- Low front panel of a robot's cabinet. It holds a camera and two distance sensors, and comes off separately to reach them.
- Datum: front face of the cabinet frame at the robot's centreline, level with the cabinet's underside; x rearwards.
- Frame: outer sides at y = −190 and 284. M4 threads in both sides at x = 12.5, z = 60.
- A foam seal on the frame's front is 3 mm thick and should be squeezed to 2. It bears on the strip from z = 6 to 16 and from z = 62.5 up.
- Behind the seal: the cabinet floor's lip, 2 mm thick, up to z = 20, and a 25 mm cross tube from z = 60 to 85. Both are reached from inside, through the service door.
- The panel above starts at z = 73; the side panels start at x = 130.
- The post of a white cover stands along the strip's left side, about 11 mm from it at the thread. It is fitted after the strip, and the roof cap must come off before it.
- Camera: M22 thread at y = 0, z = 42. Sensors: M18 threads at y = ±130, z = 38. All look forward and have nuts behind.
- Rain and splashes; no screws wanted on the front face.
- One per robot, 20 robots a year.

With no screws allowed in front, the strip wraps round the frame and is held from inside, by six M4 studs welded to its back. It is one 2 mm sheet of 5052, laser-cut and folded twice into a U, 72 mm high, with a 1 mm seam below the next panel.

The legs run back to x = 129, 1 mm short of the side panels. Inside, the U is 475 mm wide over a 474 mm frame: 0.5 mm of play on each side lets a painted, folded part slide on. The legs have no holes; they cover the frame's side threads, which stay empty.

Screws in those side threads would miss two needs. The white post leaves 11 mm beside the left one, too little for a key or for the screw to come out, so the strip wouldn't come off separately. And the foam would be squeezed only near the ends: it pushes back with about 5 kPa over 20 mm of height, or 0.1 N/mm, which would bow 475 mm of this sheet by 3.9 mm even with clamped ends, while the foam has only 1 mm to give.

So the studs stand in pairs at y = −145, 47 and 239: three 12 mm long at z = 11, through the floor's lip, and three 35 mm long at z = 66, right through the cross tube. Over the 192 mm between pairs, the same push bows the sheet by only about 0.2 mm. Lock nuts on washers inside the cabinet, turned 1.4 turns after they meet their washers, draw the foam from 3 mm to 2, and free the strip without touching the white cover. The studs are aluminium, and are welded on before painting, with their threads masked.

The frame's designer is asked for 5.5 mm holes for the studs, three in the lip and three through both walls of the tube, since the pattern spans a welded frame. The seal's designer is asked for 4 mm holes at the same six places, where the foam closes round the studs.

The camera has a 22.3 mm hole and the sensors 18.3 mm, close fits for their threads, so their own flanges cover the edges. All three are cut in one flat blank, which keeps them in line.

CAD program (OpenSCAD, mm):

```openscad
// Sensor strip, drawn in the robot's coordinates: the brief's datum is at (-543, 0, 384).

$fn = 96;
eps = 0.01;

SIDES = [-1, 1];  // left and right
SHEET = 2;  // all folded panels
DECK_TOP = 376;
MOUNT_H = 8;
CAB_BOTTOM = DECK_TOP + MOUNT_H;
CAB_FRONT = -547;
CAB_HALF = 286;
FRAME_Y = [-190, CAB_HALF - SHEET];  // outside of the tubes
FRAME_MID_Y = (FRAME_Y[0] + FRAME_Y[1]) / 2;
STUD_D = 4;
STUD_YS = [for (k = [-1, 0, 1]) FRAME_MID_Y + k * 192];
STUDS = [[11, 12], [66, 35]];  // height above the strip's foot, and length: through the floor's lip, and through the cross tube
WHITE_BACK = -413;
STRIP_TOP = 456;
SONAR_Y = 130;
SONAR_Z = 422;
FRONT_CAMERA_Z = 426;
PANEL_HOLE = 22.3;  // IEC 60947-5-1 panel hole
SONAR_HOLE = 18.3;  // M18 sensor
FRONT_PLAY = 0.5;

FRONT_SIDES = [for (i = [0, 1]) FRAME_Y[i] + SIDES[i] * (SHEET + FRONT_PLAY)];

// A round bar that starts at the point and runs along x.
module round_bar(d, length, point) {
    translate(point) rotate([0, 90, 0]) cylinder(d = d, h = length);
}

// A hole through the front sheet.
module front_hole(d, y, z) {
    round_bar(d, SHEET + 2 * eps, [CAB_FRONT - eps, y, z]);
}

// One face of the folded sheet, filled up to the back; r is its bend radius.
module bend_outline(r, back) {
    bend_x = CAB_FRONT + 2 * SHEET;
    left = FRONT_SIDES[0] + 2 * SHEET;
    right = FRONT_SIDES[1] - 2 * SHEET;
    hull() {
        for (y = [left, right])
            translate([bend_x, y]) circle(r);
        translate([bend_x, left - r])
            square([back - bend_x, right - left + 2 * r]);
    }
}

// Across the front and back along both sides of the frame.
module front_section() {
    back = WHITE_BACK - 1;
    difference() {
        bend_outline(2 * SHEET, back);
        bend_outline(SHEET, back + eps);
    }
}

module strip() {
    difference() {
        translate([0, 0, CAB_BOTTOM])
            linear_extrude(STRIP_TOP - CAB_BOTTOM) front_section();
        front_hole(PANEL_HOLE, 0, FRONT_CAMERA_Z);
        for (s = SIDES)
            front_hole(SONAR_HOLE, s * SONAR_Y, SONAR_Z);
    }
    // M4, welded to the back
    for (stud = STUDS, y = STUD_YS)
        round_bar(STUD_D, stud[1] + eps, [CAB_FRONT + SHEET - eps, y, CAB_BOTTOM + stud[0]]);
}

strip();
```
